Four of these connect a wiper motor's control board to the car's plug, which takes 2.8 x 0.8 mm blades 5 mm apart. Take the inside of the plastic case's floor as datum: the floor is 3 mm thick with a slot 2.74 x 0.8 mm, the plug needs 10 mm of blade below it, and the board's underside lies 9.3 mm above, 1.6 mm thick with 1.6 mm solder holes. Plugging in and pulling out must not load the solder joint, the current is 2 A and 12 A for a moment in a stall, and the yearly number is 600,000.

Plug forces go both ways, so I trap the terminal between floor and board. Its body is 4 mm wide and 9.3 mm long: pulling the plug sets its lower shoulders on the floor, pushing it sets the upper ones against the board. Neighbours still have 1 mm between them.

It is a flat blank of 0.8 mm brass strip, tinned for soldering and contact, with no bends to pay for or to spring. The blade reaches 13 mm below the body, 3 in the floor and 10 in the plug, and tapers at its tip to find the contact. At 2.8 mm it presses into the 2.74 mm slot and stays put until soldering.

The tail is 1.2 mm wide. Its diagonal of 1.44 mm passes the 1.6 mm hole, and 1.4 mm stands above the board for the joint. At 12 A its 0.96 mm² carries 12.5 A/mm², fine for a moment.

The model, in CadQuery:

```python
"""Terminal. y runs up from the blade's tip, so the inside of the case's floor lies at y = 13.

SHROUD_FLOOR, BOARD_Z and BLADE_Z are heights in the whole gearmotor, where the inside of that floor lies at 33.
"""

import cadquery as cq

SHROUD_FLOOR = (30, 33)
BOARD_Z = 42.3
BLADE = (2.8, 0.8)
BLADE_Z = 20
TAIL_L = 3


def terminal_outline():
    """Blade, a body that is caught between the case's floor and the board, and solder tail."""
    half, floor, shoulder = BLADE[0] / 2, SHROUD_FLOOR[1] - BLADE_Z, BOARD_Z - BLADE_Z
    side = [(half - 0.6, 0), (half, 1.2), (half, floor), (half + 0.6, floor), (half + 0.6, shoulder), (0.6, shoulder), (0.6, shoulder + TAIL_L)]
    return side + [(-x, y) for x, y in reversed(side)]


result = cq.Workplane("XY").polyline(terminal_outline()).close().extrude(BLADE[1] / 2, both=True)
```
